Three handles turn the feed of a drill press used at home and in schools. Each has a grip on a rod that stands in a common hub; this is the rod. The datum is the mouth of its hole in the hub.
- Hub: M8 thread, 12.5 mm deep. The axes of the three holes meet in one point 11.4 mm inside the mouth, at 105 degrees to each other, and the rods must not touch there.
- Grip: begins 49.6 mm outside the mouth, with a plain 8 mm socket 16 mm deep, then 20 mm of M8 thread.
- Load: a hand pull of up to 100 N across the rod, 90.6 mm from the mouth. People also lean on the handles.
- Sweaty hands, cutting oil and chips.
- Three per machine, 15,000 a year.

The pull bends the rod most at the hub's mouth, where the thread leaves a core of about 6.5 mm. The moment is 100 × 90.6 = 9,060 N mm, and the stress 9,060 / 26.6 = 340 N/mm². Mild steel yields at about 235 and would stay bent. I take 42CrMo4, quenched and tempered like a 10.9 stud. It yields near 940 N/mm², which leaves 2.8 times the pull for someone leaning on the handle.

Both neighbours have M8 threads, so drawn 8 mm bar needs no turning down. It is cut to length, chamfered and threaded at both ends: 9 mm for the hub and 20.5 mm for the grip. The hub's thread runs on past the point where the axes meet and would not stop the rod. So each of the rod's threads is about 0.5 mm longer than the part of it that goes in, and locks on its run-out.

Bare 42CrMo4 rusts under sweaty hands. The rod is therefore plated with nickel and chrome once it is threaded, and its threads are cut to leave room for the coat. Plating drives hydrogen into steel this strong, and the rod could later snap under a load that it should bear. So it is baked straight after plating, for 12 hours at about 200 °C, which is too cool to soften it.

The length is 94 mm: 8.4 mm in the hub and 85.6 mm out to the end of the grip's thread. The inner end thus stops 3 mm short of the point where the axes meet. With square ends the three rods would just touch there; the 0.7 mm chamfer keeps them about 0.75 mm apart.

The model, in build123d:

```python
"""Feed rod.

z = 0 is the rod's inner end, 8.4 mm inside the mouth of the hub's hole; +z points out to the grip.
SPOKE_START and GRIP_START are measured from the point where the three axes meet.
"""

from build123d import *

Z = Vector(0, 0, 1)
SPOKE_D = 8
SPOKE_EDGE = 0.7
SPOKE_START = 3
GRIP_START = 61
GRIP_SOCKET, GRIP_THREAD = 16, 20  # a plain socket, and the thread behind it


def outline(plane, *corners):
    """A polygon; a corner's third number rounds it."""
    with BuildSketch(plane) as sketch:
        with BuildLine():
            Polyline(*[c[:2] for c in corners], close=True)
        make_face()
        for u, v, radius in (c for c in corners if len(c) == 3 and c[2]):
            fillet(sketch.vertices().sort_by_distance((u, v, 0))[0], radius)
    return sketch.sketch


def turned(*profile, at=(0, 0, 0), way=Z, mode=Mode.ADD):
    """Revolves (radius, height) corners about an axis."""
    frame = Plane(at, z_dir=way)
    revolve(outline(Plane(at, x_dir=frame.x_dir, z_dir=-frame.y_dir), *profile), Axis(at, way), mode=mode)


SPOKE_LENGTH = GRIP_START + GRIP_SOCKET + GRIP_THREAD - SPOKE_START
d = SPOKE_D
length = SPOKE_LENGTH
edge = SPOKE_EDGE

with BuildPart() as piece:
    turned((0, 0), (d / 2 - edge, 0), (d / 2, edge), (d / 2, length - edge), (d / 2 - edge, length), (0, length))

result = piece.part
```
